- Supports the thin skins of a drone's right wing between two ribs, and spaces the ribs.
- Axes: x outboard from the middle, y aft from the root's leading edge, z up from the chord plane.
- Ribs: facing sides at x 85.5 and x 270.
- Skins: ASA, 0.9 to 1.3 mm as drawn and 0.7 to 1.4 mm as formed, inside a wing section 12% thick with 2.5% camber at 40%. Chord 289 at the inner rib and 283 at the outer; leading edges at y 0.6 and 1.8.
- Tubes through the bay: 22 mm at y 78, z 6; 12 mm at y 190, z 5.5. They must be free to slide, and the part goes on from below.
- Looms pass between y 97 and 149, up to z 11, laid in from below.
- Load: 540 N/m² of air load on the wing at 3 g; the skins must not buckle.
- 120 pieces a year.

Left alone, the skin would span 184.5 mm between ribs. Rigid foam bonded to both skins holds it at short steps and weighs little. I rout it from both sides to the wing's section, 1.3 mm under the outer face. Where the skin forms thickest, at 1.4 mm, the foam gives by 0.1 mm; elsewhere adhesive fills the gap, which is 0.6 mm at most.

Twelve cells go right through, in three columns. Each is 53.5 mm long along the span, with 6 mm webs between. Buckling stress goes with the inverse square of the span, so for the upper skin, which a gust compresses, it rises by (184.5 / 53.5)², about twelve times. Corners of 10.5 mm radius let a large cutter clear the cells.

The two tube seats, 22.2 and 12.2 mm wide, are open at the top, so the core is pushed up from below over tubes already in place. A channel from y 96 to 150 is open below for the looms. It stops at z 11 and leaves 10 to 13 mm of foam above it. Its rear edge clears the looms by 1 mm and cuts into the web behind it, of which 3.7 to 4.8 mm is left below z 11. A channel to y 152 would leave only 1.7 to 2.8 mm: a wall that breaks easily in routing, and that has to hold the lower skin.

The part in CadQuery (millimetres):

```python
"""Inner core right. It is the left one mirrored, so outboard is -x here."""

import math
import cadquery as cq

SIDES = (1, -1)  # upper, lower
PLY = 3
FIT = 0.2  # play of a tube in its seat; the tube is waxed, so that adhesive leaves it free to slide
WING_ROWS = [(0, 0, 292), (300, 2, 282), (950, 10, 222)]  # x, leading edge, chord
FOIL_THICK, FOIL_CAMBER, FOIL_EDGE = 0.12, 0.025, 1.7  # four-digit aerofoil; half of its blunt trailing edge
NOSE_SKIN = 1.3
WING_LINING = NOSE_SKIN
ROOT_X, TIP_X = 0.5, WING_ROWS[-1][0]
SPAR_AT, REAR_SPAR_AT = (78, 6), (190, 5.5)  # y, z
SLEEVE_D = 22
REAR_SLEEVE_D = 12
REAR_BOLT = (43, 240)
CELL, CELL_R, CORE_WEB, CORE_NOSE, RIB_TAIL = 54, 10.5, 6, 13, 14  # the foam cores' longest cell and its corner, their webs and solid nose; ribs and cores end so far ahead of the trailing edge
CORE_WAY, CORE_WAY_Z = (96, 150), 11  # the core's channel for the wires
BOOM_X = 292
SOCKET_BAY = 38
RIB_XS = {"post": 2 * REAR_BOLT[0] - ROOT_X - PLY, "inner boom": BOOM_X - SOCKET_BAY / 2 - PLY}  # inboard faces


def block(xs, ys, zs):
    """A box between two values on each axis."""
    low = tuple(min(v) for v in (xs, ys, zs))
    size = (max(v) - min(v) for v in (xs, ys, zs))
    return cq.Workplane(origin=low).box(*size, centered=False)


def thickness_form(u):
    """Half thickness of a four-digit aerofoil of thickness 1."""
    return 5 * (0.2969 * math.sqrt(u) - 0.126 * u - 0.3516 * u ** 2 + 0.2843 * u ** 3 - 0.1036 * u ** 4)


def ordinate(u, chord, side):
    camber = (0.8 * u - u * u) / 0.16 if u < 0.4 else (0.2 + 0.8 * u - u * u) / 0.36
    return chord * (FOIL_CAMBER * camber + side * FOIL_THICK * thickness_form(u)) + side * FOIL_EDGE * u


def station(x):
    """Leading edge and chord of the wing at x."""
    a, b = WING_ROWS[:2] if x < WING_ROWS[1][0] else WING_ROWS[1:]
    return [u + (v - u) * (x - a[0]) / (b[0] - a[0]) for u, v in zip(a[1:], b[1:])]


def foil(x, lead, chord, side, inset=0):
    """The upper (1) or lower (-1) curve of the aerofoil, from nose to tail."""
    points = []
    for u in ((k / 24) ** 2 for k in range(25)):
        a, b = max(u - 1e-4, 0), min(u + 1e-4, 1)
        along = cq.Vector(0, (b - a) * chord, ordinate(b, chord, side) - ordinate(a, chord, side)).normalized() if u else cq.Vector(0, 0, side)
        points.append(cq.Vector(x, lead + u * chord, ordinate(u, chord, side)) + cq.Vector(0, along.z, -along.y) * (side * inset))
    points[-1] = cq.Vector(x, lead + chord - inset, points[-1].z)
    return cq.Edge.makeSpline(points, parameters=[float(k) for k in range(len(points))])


def foil_outline(x, lead, chord, inset=0):
    upper, lower = (foil(x, lead, chord, side, inset) for side in SIDES)
    return cq.Wire.assembleEdges([upper, cq.Edge.makeLine(upper.endPoint(), lower.endPoint()), lower])


def wing_body(start, end, inset=0):
    return cq.Workplane(obj=cq.Solid.makeLoft([foil_outline(x, *station(x), inset) for x in (start, end)], True))


def cell_spans(start, end):
    """Even cells that fill a length, with a web between them and at both ends."""
    count = math.ceil((end - start - CORE_WEB) / (CELL + CORE_WEB))
    pitch = (end - start - CORE_WEB) / count
    return [(start + CORE_WEB + k * pitch, start + (k + 1) * pitch) for k in range(count)]


def core_tail(x):
    return sum(station(x)) - RIB_TAIL


def core_cells(start, end):
    """Each cell's span in x and in y."""
    y, _, wide = CORE_TUBES[0]
    return [(xs, ys) for xs in cell_spans(start, end)
            for ys in ((station(xs[1])[0] + CORE_NOSE, y - wide / 2 - CORE_WEB), *cell_spans(y + wide / 2, core_tail(xs[1])))]


CORE_XS = (RIB_XS["post"] + PLY, RIB_XS["inner boom"])
CORE_TUBES = [(*SPAR_AT, SLEEVE_D + FIT), (*REAR_SPAR_AT, REAR_SLEEVE_D + FIT)]  # y, z, width of a seat

start, end = CORE_XS
plan = (
    cq.Workplane()
    .polyline([(start - 1, -10), (end + 1, -10), *((x, core_tail(x)) for x in (end + 1, start - 1))])
    .close()
    .extrude(40, both=True)
)
left = wing_body(start, end, WING_LINING).intersect(plan)

# cells right through the body, a seat from above for each tube, and a channel from below for the wires
for xs, ys in core_cells(start, end):
    left = left.cut(block(xs, ys, (-40, 40)).edges("|Z").fillet(CELL_R))
for y, z, wide in CORE_TUBES:
    left = left.cut(cq.Workplane("YZ").center(y, z + 20).slot2D(40 + wide, wide, 90).extrude(TIP_X, both=True))
left = left.cut(block(CORE_XS, CORE_WAY, (-40, CORE_WAY_Z)))

result = left.mirror("YZ")
```
